- Works a cage clamp that squeezes a copper wire of 4 to 16 mm² against the back of a copper strip. The screw's tip stands on the strip's front face, and turning it draws the cage forward.
- All distances count forward from that face.
- Cage: M5 x 0.8 thread, 3.3 mm long. It lies at 0.2 to 3.5 mm with the clamp open and at 6.5 to 9.8 mm with it shut.
- Plastic cover: a well 7.4 mm across starts at 10.2 mm and has its roof at 15.1 mm. A 6 mm hole in the roof admits a 1 x 5.5 mm blade.
- The screw must not fall out. Turned back too far, it must leave the cage's thread without lifting the cover, and pick up again.
- Tightening torque 2 N m, inside a control cabinet.
- Each switch has six: 300,000 a year.

At 300,000 a year the screw is cold headed and thread rolled, from 23MnB4 hardened to class 8.8 and zinc plated. The 2 N m twist its 4.0 mm root with 2,000 / (0.196 x 4.0³) = 159 MPa, well under the 370 MPa or so at which this class yields in shear.

The tip is a plain dog, 3.8 mm across and 2.3 mm long. Its flat end spreads the force on the soft copper, where a point would dig in. Its length also protects the cover. With the clamp open only 1.2 mm of thread is engaged, and the head has 1.3 mm to rise, so the screw runs free first. Threaded to the tip, it would still hold 2.2 mm when the head met the roof, and would jack the cover off.

The thread runs up to 10 mm from the tip, because the shut cage reaches 9.8. The head is 7 mm across, too large for the 6 mm hole, and has a slot 1.15 mm wide for the blade. A 1.0 mm slot would leave the 1 mm blade no clearance, and the zinc takes a little more; the usual limits for this blade are 1.06 to 1.20 mm.

CAD program (CadQuery, mm):

```python
"""Terminal screw. z = 0 is its tip."""

import cadquery as cq

THREAD = 5
SCREW_L = 11
SCREW_HEAD = 7
SCREW_HEAD_H = 2.8
SCREW_SLOT = 1.15  # for a 1 x 5.5 blade, with room for the zinc
DOG_D = 3.8
DOG_L = 2.3


screw = (
    cq.Workplane("XY")
    .circle(DOG_D / 2)
    .extrude(DOG_L)
    .faces(">Z")
    .workplane()
    .circle(THREAD / 2)
    .extrude(SCREW_L - DOG_L)
    .faces(">Z")
    .workplane()
    .circle(SCREW_HEAD / 2)
    .extrude(SCREW_HEAD_H)
    .faces(">Z")
    .edges()
    .fillet(0.5)
    .faces(">Z")
    .workplane()
    .rect(SCREW_HEAD + 1, SCREW_SLOT)
    .cutBlind(-SCREW_HEAD_H / 2)
)

result = screw
```
